Two upright columns, 156 mm apart between centres, need tying together at the top in a bench machine built 60 times a year. Each column is 22 mm thick and ends in a shoulder, a 13.95 mm pilot 9 mm high and an M10 thread for a nut on a 20 mm washer. Midway between them the part also holds a flanged sintered bush, 16 mm outside and 10 long with a 22 x 3 flange below, that guides a hand-turned height screw. If the machine's pressure control fails, the screw's collar pushes up on that flange with 480 N. The handwheel's hub turns 12 mm above the column shoulders.

This is a beam on two supports with a load in the middle. I mill it from 6061-T6 flat bar, 192 x 34 x 10, which leaves 2 mm under the handwheel's hub.

The weakest section is at the bush, where the 16 mm bore leaves 18 mm of width. The moment is 480 x 156 / 4 = 18.7 N m, and 18 x 10² / 6 = 300 mm³, so the stress is 62 MPa, well inside the alloy's strength.

The 10 mm thickness also exceeds the 9 mm pilots, so the nuts clamp the bridge on the column shoulders and not the pilots' ends. All three seats are bored in one set-up, because their spacing keeps the columns parallel and the screw in line. Each is chamfered from below, where columns and bush enter.

The model, in FreeCAD:

```python
"""Bridge."""

import FreeCAD as App
import Part
from FreeCAD import Vector

BOTH = (-1, 1)
LEAD = 0.5  # lead-in chamfer
COLUMN_X = 78
COLUMN_PILOT_D = 14
BRIDGE_L = 192
BRIDGE_W = 34
BRIDGE_T = 10
THRUST_D = 16


def bore(d, depth, point, lead=LEAD):
    """A hole with a chamfered mouth."""
    hole = Part.makeCylinder(d / 2, depth, point)
    mouth = Part.makeCone(d / 2 + lead, d / 2, lead, point)
    return hole.fuse(mouth)


bridge = Part.makeBox(BRIDGE_L, BRIDGE_W, BRIDGE_T, Vector(-BRIDGE_L / 2, -BRIDGE_W / 2, 0))
bridge = bridge.makeChamfer(2, [e for e in bridge.Edges if e.BoundBox.ZLength > BRIDGE_T / 2])
for i in BOTH:
    bridge = bridge.cut(bore(COLUMN_PILOT_D, BRIDGE_T, Vector(i * COLUMN_X, 0, 0)))
bridge = bridge.cut(bore(THRUST_D, BRIDGE_T, Vector(0, 0, 0)))

result = bridge.removeSplitter()
Part.show(result)
```
